A plastic fuel tank stands on the floor tubes of an unmanned helicopter. Two identical parts hold it down, and both come off when the tank is changed.

- Datum: tank centreline at the floor tubes' top face, z up.
- Tank: 470 mm wide and 370 mm high, with 50 mm radii at its upper shoulders.
- Foam between part and tank: 4 mm when squeezed.
- Fixing points: tapped M8 holes in flat pads at x = ±251, z = 0. The screw heads are 14 mm wide.
- Load: a full tank of 65 kg against a 2 g upward jolt, shared by both parts.
- Petrol splashes, salt air and vibration.
- 60 a year.

A flat strip that follows the tank spreads the load over the foam. I use 304 stainless, 25 mm wide and 1.52 mm thick, which needs no paint where petrol may splash.

The strip is laser-cut with its two 9 mm holes. The feet are then folded and the shoulders rolled to a 54 mm inner radius: the tank's 50 plus 4 of foam. The sides stand 239 mm from the centre for the same reason.

Each leg pulls 65 x 9.81 x 2 / 4 = 319 N, only 8 MPa in the strip. The foot is the weak place. From the leg's middle to the edge of the screw head is 4.2 mm, which gives about 140 MPa in bending, below the steel's yield of about 205. A tight 2 mm bend keeps that lever short and still clears the head.

The model, in FreeCAD:

```python
"""Tank strap."""

import FreeCAD as App
import Part
from FreeCAD import Vector

CLEAR = {3: 3.4, 4: 4.5, 5: 5.5, 6: 6.6, 8: 9, 10: 11, 12: 13.5}
STRAP_X = 251
TANK = (470, 480, 370)
TANK_R = 50
FOAM_GAP = 4
STRAP_T, STRAP_WIDTH, STRAP_R = 1.52, 25, 2
SIDES = (1, -1)


def symmetric(half):
    return [(x, y) for x, y in half if x] + [(-x, y) for x, y in reversed(half) if x]


def arch(half, width, shoulder_r, foot_r):
    """A symmetric profile in XZ, extruded about y = 0, with round shoulders and feet."""
    points = [Vector(x, -width / 2, z) for x, z in symmetric(half)]
    face = Part.Face(Part.makePolygon(points + points[:1]))
    solid = face.extrude(Vector(0, width, 0))
    side, top = half[-1]

    def along_y(shape):
        return [e for e in shape.Edges if abs(e.CenterOfMass.y) < 0.01]

    shoulders = [e for e in along_y(solid) if abs(e.CenterOfMass.z - top) < 0.01]
    solid = solid.makeFillet(shoulder_r, shoulders)
    feet = [e for e in along_y(solid)
            if abs(abs(e.CenterOfMass.x) - side) < 0.01 and e.CenterOfMass.z < 2]
    return solid.makeFillet(foot_r, feet)


def drill(shape, places, d, depth):
    """Holes that go down from each place."""
    return shape.cut([Part.makeCylinder(d / 2, depth, p - Vector(0, 0, depth)) for p in places])


STRAP_END = STRAP_X + 14

wide, high, shoulder = TANK[0] / 2 + FOAM_GAP, TANK[2] + FOAM_GAP, TANK_R + FOAM_GAP
outside = arch(
    ((STRAP_END, 0), (STRAP_END, STRAP_T), (wide + STRAP_T, STRAP_T), (wide + STRAP_T, high + STRAP_T)),
    STRAP_WIDTH, shoulder + STRAP_T, STRAP_R)
inside = arch(
    ((STRAP_END, -1), (STRAP_END, 0), (wide, 0), (wide, high)),
    2 * STRAP_WIDTH, shoulder, STRAP_R + STRAP_T)
part = outside.cut(inside)
part = drill(part, [Vector(side * STRAP_X, 0, 2) for side in SIDES], CLEAR[8], 3)

result = part
Part.show(result)
```
